- One of three pillars that hold a steel plate above a plastic bracket in a mower's height drive. Some also stop moving parts from turning.
- Datum: the rod's foot, z up, in mm.
- Bracket: socket Ø8.02 from z 7 down to z 0.6, slightly narrower below; floor at z 0 with a 4.5 hole.
- Plate: underside at z 76, 2.5 thick, 4.5 hole.
- Sliding on the rod: a glass-filled nylon slot 8.3 wide, or an acetal fork 8.5 wide, over up to 35 mm of travel.
- Loads: up to 300 N in tension if the drive runs against its stop; about 12 N sideways.
- Inside a sealed housing, grease possible.
- 45,000 a year.

Glass fibre in the slot would score soft steel, so I cut the rod from hardened shaft bar. The bar comes ground to 8 mm, which leaves only the ends to work: facing, chamfering and threading.

The rod is 76 mm long and the same at both ends, so it can't be fitted upside down. Each end has an M4 thread 10 mm deep in a 13 mm hole. One screw clamps it to the bracket's floor and another clamps the plate to its top. If a single rod took the whole 300 N, an M4 screw with 8.8 mm² of stress area would see 34 MPa.

The end chamfers are 0.9 mm. They lead the rod into its close socket and clear the narrower last 0.6 mm at the bottom, so the rod stands on the floor and not on that edge. The 12 N sideways load is minor for an 8 mm rod.

The part in OpenSCAD (millimetres):

```openscad
// Guide rod, z up. Its foot, z 0 in the brief, lies at z 110 here.

$fn = 96;

rod_d = 8;
rod_tap = [10, 13];
rod_ease = 0.9;
rod_foot = 110;
bridge_z = 186;

eps = 0.01;

// A round shaft of diameter d from z0 to z1, with a chamfer at each end.
module shaft(d, z0, z1, ease = 0.5) {
    r = d / 2;
    rotate_extrude()
        polygon([
            [0, z0], [r - ease, z0], [r, z0 + ease],
            [r, z1 - ease], [r - ease, z1], [0, z1]
        ]);
}

// A blind thread and the drilled hole beyond it.
module tapped(z, way, d, core, depths) {
    translate([0, 0, z])
        rotate([way < 0 ? 180 : 0, 0, 0])
            translate([0, 0, -eps]) {
                cylinder(d = d, h = depths[0] + eps);
                cylinder(d = core, h = depths[1] + eps);
            }
}

top = bridge_z;

difference() {
    shaft(rod_d, rod_foot, top, rod_ease);
    tapped(top, -1, 4, 3.3, rod_tap);
    tapped(rod_foot, 1, 4, 3.3, rod_tap);
}
```
